Four places in a clock's gear train need the same small driven gear, 80,000 a year in all. It is fast on an arbor ground to 2.02 mm and meshes with brass wheels of module 0.7, 20° pressure angle and profile shift -0.5. They have 64 teeth at 24.85 mm between centres, 56 at 22.05 and 42 at 17.15. The wheels are 1.0 or 1.2 mm thick and may wander 0.3 mm along their axes. The worst load is 7.7 N at the pitch line, or 19 N·mm on the arbor. It is oiled sparingly, if at all, and must outlast the wheels.

The three centre distances all call for seven leaves. So few leaves come out thin at the root, so I shift the profile by +0.5, which the wheels' -0.5 balances without moving the centres. The leaves are then about 1.05 mm thick at the root. With 7.7 N at the tip over a 1.2 mm wheel they see about 51 MPa.

The pinion is 3.5 mm long. That leaves more than 1 mm on either side of the wheel, for end play and for the setting of the press.

I turn and ream the blank from 42CrMo4 bar bought toughened, hob the leaves and polish them in the barrel. No quench follows, so the 2 mm bore keeps its size. It goes on its arbor at least 0.005 mm tight. That alone holds some hundreds of N·mm against the 19 needed, so there is no key or pin, and 0.9 mm of steel remains between bore and leaf root.

The part in CadQuery (millimetres):

```python
"""Pinion."""

from math import acos, cos, degrees, pi, radians, sin, tan
import cadquery as cq


def polar(r, angle):
    return (r * cos(radians(angle)), r * sin(radians(angle)))


TRAIN_D = 2
MODULE = 0.7
SHIFT = 0.5
BACKLASH = 0.08
PINION = (7, MODULE, SHIFT)
LEAF = 3.5


def tip_radius(gear):
    teeth, module, shift = gear
    return module * (teeth / 2 + 1 + min(shift, 0.3))


def toothed(gear, backlash=BACKLASH):
    """Involute teeth of 20 degrees, the first on the x axis."""
    teeth, module, shift = gear
    pitch, tip, angle = module * teeth / 2, tip_radius(gear), radians(20)
    base, root = pitch * cos(angle), pitch - module * (1.25 - shift)

    def half(r):
        roll = acos(min(1, base / r))
        return degrees((module * (pi / 2 + 2 * shift * tan(angle)) - backlash) / (2 * pitch) + tan(angle) - angle - tan(roll) + roll)

    start = max(base, root + 0.2)
    middle = (start + tip) / 2
    outline = cq.Workplane("XY").moveTo(*polar(root, -half(root)))
    for i in range(teeth):
        a = 360 / teeth * i
        if i:
            outline = outline.lineTo(*polar(root, a - half(root)))
        outline = (
            outline.lineTo(*polar(start, a - half(start)))
            .threePointArc(polar(middle, a - half(middle)), polar(tip, a - half(tip)))
            .threePointArc(polar(tip, a), polar(tip, a + half(tip)))
            .threePointArc(polar(middle, a + half(middle)), polar(start, a + half(start)))
            .lineTo(*polar(root, a + half(root)))
        )
    return outline.close()


gear = PINION
length = LEAF
bore = TRAIN_D
backlash = BACKLASH

result = (
    toothed(gear, backlash)
    .extrude(length)
    .faces(">Z")
    .workplane(origin=(0, 0, length))
    .hole(bore)
)
```
